A servo motor reads its angle from a small magnet that turns with the shaft. Design the piece that carries the magnet.

The steel shaft ends in a tail 7.98 mm across and 8 mm long, behind a 16 mm shoulder. Measure from that shoulder. The tail has a flat 0.5 mm deep over its last 6.5 mm. The magnet is a disc, 10 x 2.5 mm, magnetised across; its outer face belongs at 13 mm, and the sensor board starts at 15.5 mm. A fixed ring with a 21.9 mm bore ends level with the shoulder, so stay within 20 mm diameter. The motor turns at up to 3,000 rpm and the part may reach 105 °C. The angle between magnet and shaft must not shift once the zero is stored, and nothing may bend the magnet's field.

The field decides the material: brass C360 is non-magnetic, and it turns freely on a bar lathe. The bore for the tail and the pocket for the magnet are cut in one chucking, so the magnet runs true with the shaft.

The hub is 16 mm across and 13 mm long, which keeps it about 3 mm inside the fixed ring's bore all round. The pocket is 10.1 mm wide and 2.5 mm deep, so the bonded magnet ends flush at 13 mm. Its back lies 2.5 mm beyond the end of the steel tail.

An M3 set screw, 4.5 mm from the shoulder, presses on the tail's flat and fixes the angle. The wall there is 4 mm, enough thread for a short screw. The screw is of stainless steel A2, since a plain steel one would draw the field to its side, and it goes in with thread-locker, so that vibration can't work it loose.

The model, in CadQuery:

```python
"""Magnet hub."""

import cadquery as cq

TAIL_D = 8
MAGNET_HUB_D = 16
MAGNET_HUB_L = 13
SET_SCREW_AT = 4.5
SENSOR_MAGNET = 10, 2.5

MAGNET_POCKET_D = SENSOR_MAGNET[0] + 0.1

hub = (
    cq.Workplane("XY")
    .circle(MAGNET_HUB_D / 2)
    .circle(TAIL_D / 2)
    .extrude(MAGNET_HUB_L)
    .edges("<Z")
    .chamfer(0.3)
    .faces(">Z")
    .edges(cq.selectors.RadiusNthSelector(-1))
    .chamfer(0.3)
    .faces(">Z")
    .workplane(origin=(0, 0, MAGNET_HUB_L))
    .hole(MAGNET_POCKET_D, SENSOR_MAGNET[1])
)

set_screw = cq.Workplane("XZ").center(0, SET_SCREW_AT).circle(3 / 2).extrude(MAGNET_HUB_D)

result = hub.cut(set_screw)
```
